We need the cushion core for the side pads of a walking aid's belt, 20,000 a year, two to a belt. Measure along the belt from its front centre, on a line 5.6 mm outside the core's outer face, and heights from the pad's middle. The buckle ends at 35 mm and the back pad's bound edge begins at 301 mm. A 38 mm webbing runs over the pad, its middle 4 mm below the pad's. A springy leaf 1.5 mm thick, 44 mm high with R8 corners, lies against the core's outer face from 114 to 290 mm and must not reach the pad's edge. Cloth 1 mm thick covers both faces. A 22 mm tape is folded round the edge and must lap each face by 5 mm or more. In a crouch the hip unit tips the leaf with 17 N m about the hip axis, which is square to the leaf's middle. At the front the outer face bends to a radius of about 17 mm. Expect sweat and daily wear.

The core has to cushion a stiff leaf and still follow a tight bend at the front, so it is flexible closed-cell foam, polyethylene or EVA of about 45 kg/m³, 6 mm thick. The 17 N m turns the leaf in its own plane. If the foam alone holds it, that comes to a shear of about 0.08 N/mm² at the corners of some 170 x 44 mm. Soft open-cell foam, with a shear modulus of some 0.02 N/mm², would let them shift by more than its own thickness, and soaks up sweat; this foam, at some 0.25 N/mm², lets them shift by about 2 mm. With the cloths the pad is 8 mm, which leaves the 22 mm tape about 6 mm of lap on each face.

It is die-cut flat from sheet and takes its curve from the wearer, so it needs no forming tool. The outline runs from 50 to 299 mm, clear of the buckle and just short of the back pad. That is along the belt; the flat blank is shorter. Its outer face, held by the cloth, keeps its length in the bends, and turns through 125° (2.18 rad) at 5.6 mm inside the measuring line. So the die is 249 - 5.6 x 2.18 = 237 mm long, with 6 mm taken out at the front bend (87 to 111 mm) and 6 mm round the hip (143 to 260 mm). A blank of 249 mm would run into the back pad. It is 68 mm high in the middle and falls to 62 toward the rear, with large round ends (about R31 and R29) that the edge tape can follow without puckering. The leaf stays inside the outline all round, but by only 2.6 mm at its rear corners. The tape covers them, and a seam further in than that has to pierce the leaf there. No recess is cut for the leaf, so over it the pad is up to 9.5 mm thick.

The outline is symmetric about its middle height. Turned over, the same blank serves the other side, so one die cuts all 20,000.

The model, in build123d:

```python
"""Belt foam, drawn curved as it is worn on the left side, not as the flat blank.

x is the wearer's left, y backward, z up from the pad's middle. The origin lies inside the belt; the belt's front centre is at (0, -101, 0).
"""

import math
from functools import cache
from build123d import *

BELT_FRONT = -101
BELT_BACK = 114
BELT_SIDE = (154, -4)
FRONT_SLANT, REAR_SLANT, BELT_RADII = 29, 35, (23, 105, 70)
PAD_FACE, CLOTH_T, FOAM_T = -4.6, 1, 6
PAD_END = 50
PAD_END_R = 31
PAD_ROWS = [(92, 32), (135, 34), (175, 34), (215, 33), (255, 31)]  # along the belt, half its height
PAD_REAR, PAD_REAR_R = 299, 29


def polar(radius, angle, origin=(0, 0)):
    return Vector(origin) + Vector(radius, 0).rotate(Axis.Z, angle)


def tan(angle):
    return math.tan(math.radians(angle))


def turn(radius, angle):
    """One step of a band's course: its length, and how far it turns to the left."""
    return radius * math.radians(abs(angle)), angle


def through(corners, radii):
    """Steps along straight lines with rounded corners."""
    legs = [Vector(b) - Vector(a) for a, b in zip(corners, corners[1:])]
    angles = [math.degrees(math.atan2(a.cross(b).Z, a.dot(b))) for a, b in zip(legs, legs[1:])]
    cuts = [0, *(r * tan(abs(a) / 2) for r, a in zip(radii, angles)), 0]
    steps = []
    for k, leg in enumerate(legs):
        steps.append((leg.length - cuts[k] - cuts[k + 1], 0))
        if k < len(angles):
            steps.append(turn(radii[k], angles[k]))
    return steps


def both_halves(steps):
    """A course that goes on as its own mirror image."""
    return [*steps[:-1], (2 * steps[-1][0], 0), *reversed(steps[:-1])]


def stretch(steps, start, end):
    """The steps between two distances."""
    part, s = [], 0
    for length, angle in steps:
        taken = min(s + length, end) - max(s, start)
        if taken > 1e-6:
            part.append((taken, angle * taken / length))
        s += length
    return part


def along(course, s, offset=0):
    """Point and heading at s along a course (start, heading, steps), offset to its right."""
    point, heading, steps = Vector(course[0]), course[1], course[2]
    for length, angle in stretch(steps, 0, s):
        chord = length * math.sin(math.radians(angle / 2)) / math.radians(angle / 2) if angle else length
        point, heading = polar(chord, heading + angle / 2, point), heading + angle
    return polar(offset, heading - 90, point), heading


def part_of(course, start, end):
    return (*along(course, start), stretch(course[2], start, end))


def band(course, inner, outer):
    """The plan of a band that follows a course."""
    with BuildSketch() as plan:
        with BuildLine():
            s = 0
            for length, angle in course[2]:
                for offset in (inner, outer):
                    a, middle, b = (along(course, s + length * f, offset)[0] for f in (0, 0.5, 1))
                    ThreePointArc(a, middle, b) if angle else Line(a, b)
                s += length
            for end in (0, s):
                Line(along(course, end, inner)[0], along(course, end, outer)[0])
        make_face()
    return Face(plan.face().outer_wire()) if plan.face().normal_at().Z > 0 else -plan.face()


def pattern(points, count):
    """Even points round a cloth pattern (along the course, height) that runs smoothly through the given ones."""
    outline = Edge.make_spline([Vector(p) for p in points], periodic=True)
    return [outline.position_at(k / count) for k in range(count)]


def wrap(course, point, offset):
    return along(course, point.X, offset)[0] + Vector(0, 0, point.Y)


def wrapped(course, points, inner, outer):
    """A layer of cloth or foam, cut to a pattern and laid round a course."""
    low, high = min(p.Y for p in points), max(p.Y for p in points)
    reach = part_of(course, min(p.X for p in points) - 2, max(p.X for p in points) + 2)
    wall = Solid.extrude(band(reach, inner, outer).moved(Location((0, 0, low - 2))), (0, 0, high - low + 4))
    rims = [Edge.make_spline([wrap(course, p, offset) for p in points], periodic=True, parameters=list(range(len(points) + 1))) for offset in (inner - 1, outer + 1)]
    return min(wall.split(Face.make_surface_from_curves(*rims), keep=Keep.ALL), key=lambda s: s.bounding_box().size.Z)


BELT_CORNERS = [(0, BELT_FRONT), (BELT_SIDE[0] - (BELT_SIDE[1] - BELT_FRONT) * tan(FRONT_SLANT), BELT_FRONT), BELT_SIDE,
                (BELT_SIDE[0] - (BELT_BACK - BELT_SIDE[1]) * tan(REAR_SLANT), BELT_BACK), (0, BELT_BACK)]
HALF_BELT = through(BELT_CORNERS, BELT_RADII)
BELT = ((0, BELT_FRONT), 0, both_halves(HALF_BELT))
PAD_LAYERS = {"facing": (PAD_FACE - CLOTH_T, PAD_FACE), "foam": (PAD_FACE - CLOTH_T - FOAM_T, PAD_FACE - CLOTH_T),
              "lining": (PAD_FACE - 2 * CLOTH_T - FOAM_T, PAD_FACE - CLOTH_T - FOAM_T)}


def corner(radius, centre, start, end):
    """Points of a cloth pattern on a rounded corner."""
    return [tuple(polar(radius, angle, centre))[:2] for angle in range(start, end + 1, 20)]


@cache
def side_pattern():
    upper = [*corner(PAD_REAR_R, (PAD_REAR - PAD_REAR_R, 0), 20, 80), *reversed(PAD_ROWS), *corner(PAD_END_R, (PAD_END + PAD_END_R, 0), 100, 160)]
    return pattern([(PAD_REAR, 0), *upper, (PAD_END, 0), *((s, -z) for s, z in reversed(upper))], 120)


points = side_pattern()
name = "foam"

with BuildPart() as layer:
    add(wrapped(BELT, points, *PAD_LAYERS[name]))

result = layer.part
```
